- Hand control for the screw that fixes a camera to its holder; up to 1 N m, without tools.
- The screw's plain stem is 4.7 mm in diameter and stands 9 mm out of a washer, 16 mm across and 1 mm thick with a 5.3 mm bore.
- The stem has a 2 mm cross hole, 3 mm from the washer. A spring pin 2 × 10 mm is driven through after the knob is on, and carries both torque and pull.
- The knob bears on the washer and pulls the screw with up to 790 N.
- Fingers need room between the grip and the flat plate under the washer.
- 400 a year; wiped with ethanol.

At 1 N m, a 29 mm grip asks two fingers for 1,000/29 = 34 N each, which a diamond knurl makes easy to hold. The rim is 9 mm thick with 1 mm chamfers.

A 12 mm boss, 6 mm long, does three jobs. It bears on the washer, it holds the grip 7 mm off the plate for the fingers, and it leaves the pin hole in the open where the pin can be driven. The 10 mm pin ends inside the boss's diameter, so nothing sticks out.

Each side of the pin carries 790/2 N of pull and 1,000/4.7 N from torque, together about 450 N. Over 2.6 mm of boss wall that is 86 MPa, safe in 6061-T6. The bore is 4.8 mm and 10 mm deep, blind, so the stem neither bottoms nor shows. It is turned, knurled, cross-drilled and black anodised.

The model, in build123d:

```python
"""Knob."""

from build123d import *

KNOB_D, KNOB_T, KNOB_CHAMFER, BOSS_D, BOSS_L = 29, 9, 1, 12, 6
KNURL_TEETH, KNURL_DEPTH, KNURL_TWIST = 72, 0.35, 30  # diamond knurl; degrees of twist across the rim
KNURL_TIP = 0.15  # the diamonds end this far short of a point
KNOB_HOLE, KNOB_DRILL = 4.8, 10
PIN_D = 2
PIN_AT = BOSS_L / 2
UP = (Align.CENTER, Align.CENTER, Align.MIN)


def boss(d, z, height, mode=Mode.ADD):
    with Locations((0, 0, z)):
        Cylinder(d / 2, height, align=UP, mode=mode)


def bore(d, z, height):
    boss(d, z, height, Mode.SUBTRACT)


def cross_hole(z):
    with Locations((0, 0, z)):
        Cylinder(PIN_D / 2, 2 * BOSS_D, rotation=(90, 0, 0), mode=Mode.SUBTRACT)


with BuildPart() as knob:
    boss(KNOB_D, BOSS_L, KNOB_T)
    chamfer(knob.edges().filter_by(GeomType.CIRCLE), KNOB_CHAMFER)
    with BuildSketch(Plane.XY.offset(BOSS_L), mode=Mode.PRIVATE) as teeth:
        radii = [KNOB_D / 2 - KNURL_DEPTH, KNOB_D / 2 + KNURL_TIP] * KNURL_TEETH
        Polygon(*[Vector(r, 0).rotate(Axis.Z, 180 * k / KNURL_TEETH) for k, r in enumerate(radii)], align=None)
    for twist in (KNURL_TWIST, -KNURL_TWIST):
        add(Solid.extrude_linear_with_rotation(teeth.sketch.face(), (0, 0, BOSS_L), (0, 0, KNOB_T), twist), mode=Mode.INTERSECT)
    boss(BOSS_D, 0, BOSS_L)
    bore(KNOB_HOLE, 0, KNOB_DRILL)
    cross_hole(PIN_AT)

result = knob.part
```
